On the fixed base of a robot arm, a small circuit board needs a tray that holds it off its seat and carries a lid, 60 times a year. The seat is a flat of 72 × 168 mm, with a 24 mm cable hole midway along its length and 32 mm from its rear edge, and M4 threads at 32 × 108 about the hole; the board is 50 × 92 × 1.6 mm with holes at 41 × 83, and the lid meets the tray 24 mm above the seat, with screws at 55 mm to either side along the length. Two 6 mm leads come up through the hole, run under the board and loop round its ends at a radius of 18 mm, reaching 60 mm from the middle, among dust and occasional splashes. Two more leads, 6 and 4 mm thick, share the hole and run under the board to a socket in the lid.

The leads set the size. The tray is 62 × 128 mm outside with walls of 3.2, so its room reaches 60.8 mm from the middle and just holds the loops. The board rests on four posts 22 mm high, which leaves 18.8 mm over the floor for leads 6 mm thick.

Six posts standing in a closed tray would need a mould or much milling. Printed in nylon powder they cost no tooling, which suits 60 a year. Each post is 7.6 mm across with a 2.2 mm pilot hole, 9.5 deep, for a thread-forming screw. The two lid posts end level with the rim at 24 mm and stand clear of the board's ends. The floor has four 4.5 mm screw holes and repeats the 24 mm cable hole.

The part in CadQuery (millimetres):

```python
"""Box tray."""

import cadquery as cq

CLEAR = {3: 3.4, 4: 4.5, 5: 5.5, 6: 6.6, 8: 9, 10: 11, 12: 13.5, 16: 17.5}


def corners(w, h):
    return [(w / 2, h / 2), (-w / 2, h / 2), (-w / 2, -h / 2), (w / 2, -h / 2)]


BOX_TAPS = corners(32, 108)
BOX_WAY = 24
BOX = (62, 128, 24)
BOX_WALL = 3.2
BOX_POSTS = [(0, 55), (0, -55)]
BOARD_Z = 22
BOARD_HOLES = corners(41, 83)
TAPPING_PILOT = 2.2

pocket = (
    cq.Workplane("XY", origin=(0, 0, BOX_WALL))
    .rect(BOX[0] - 2 * BOX_WALL, BOX[1] - 2 * BOX_WALL)
    .extrude(BOX[2])
    .edges("|Z")
    .fillet(2)
)
tray = cq.Workplane("XY").rect(*BOX[:2]).extrude(BOX[2]).edges("|Z").fillet(4).cut(pocket)

for points, top in ((BOARD_HOLES, BOARD_Z), (BOX_POSTS, BOX[2])):
    posts = cq.Workplane("XY").pushPoints(points).circle(3.8).extrude(top)
    pilots = cq.Workplane("XY", origin=(0, 0, top)).pushPoints(points).circle(TAPPING_PILOT / 2).extrude(-9.5)
    tray = tray.union(posts).cut(pilots)

screws = cq.Workplane("XY").pushPoints(BOX_TAPS).circle(CLEAR[4] / 2).extrude(BOX_WALL)
way = cq.Workplane("XY").circle(BOX_WAY / 2).extrude(BOX_WALL)

result = tray.cut(screws).cut(way)
```
